- Closes the underside of an armoured cab's overhanging front.
- Datum: the front upper edge of the cab floor. The slope ends at the foot of the front wall, 780 mm ahead and 347 mm up.
- It spans the whole width between the cab's side walls, 3,408 mm, and is joined all round.
- Splinters from bursting shells come from ahead and below, and rubble is thrown up by the blade. The front wall above also passes down 4.5 kN of water-jet thrust.
- The maker's cutting table takes 3 m.
- Five vehicles a year.

The gap is 854 mm up the slope and 3,408 across, too long for the table in one piece. I split it on the centre line, which gives two rectangles of 854 by 1,704. A plain rectangle can be turned over, so one cut file serves both halves, ten a year.

Splinters decide the material: 450 HB wear steel, 15.9 mm thick. The jet's thrust is small for such a section. How well the plate stops splinters has to be shown by test.

There are no openings, because any hole here would face the ground where shells burst. The edges are cut square. Left so, two of them would fail their welds: on the centre line the halves would butt with no vee, and against the floor's front edge the vee would open only 24 degrees, so neither weld would go through 15.9 mm. Both edges are therefore bevelled 30 degrees from the outer face, down to a 2 mm land. That takes 13.9 x tan 30 = 8 mm off the outer face and opens the vees to 60 degrees on the centre line and 54 at the floor. Both seams are welded from outside and sealed from inside. The bevels are ground after cutting, on one face of the blank for right halves and on the other for left, so one cut file still serves. The blank weighs 0.854 x 1.704 x 0.0159 x 7,850 = 181 kg and the bevels take off 1 kg, so each half goes in by crane, and the plate is preheated before welding.

The model, in FreeCAD:

```python
"""Chin plate, right half, drawn flat. The origin is the middle of the floor's front upper edge; X runs up the slope, Y to the vehicle's right and Z out of the cab, so downward. The left half is the same blank turned over before its bevels are ground, so it becomes the mirror image."""

import math
import FreeCAD as App
import Part
from FreeCAD import Vector

T13 = 12.7
T16 = 15.88
HULL_TOP = 1130
BODY_U, FLOOR_Z = 1720, HULL_TOP + T13
WALL_U = BODY_U - T16
CAB_X = -3680
KNUCKLE = (-4460, 1490)

CHIN = ((CAB_X, FLOOR_Z), KNUCKLE)
BEVEL, LAND = 30, 2  # for the welds to the floor and the other half: degrees, and what stays square at the inner face
t = T16

part = Part.makeBox(math.dist(*CHIN), WALL_U, t)

X, Y = Vector(1, 0, 0), Vector(0, 1, 0)
for across, along in ((X, Y), (Y, X)):  # the floor's edge, then the centre line's
    start = along * -2000
    corners = [
        start + Vector(0, 0, LAND),
        start + across * ((t - LAND) * math.tan(math.radians(BEVEL))) + Vector(0, 0, t),
        start + Vector(0, 0, t),
    ]
    profile = Part.Face(Part.makePolygon(corners + corners[:1]))
    part = part.cut(profile.extrude(along * 4000))

result = part.removeSplitter()
Part.show(result)
```
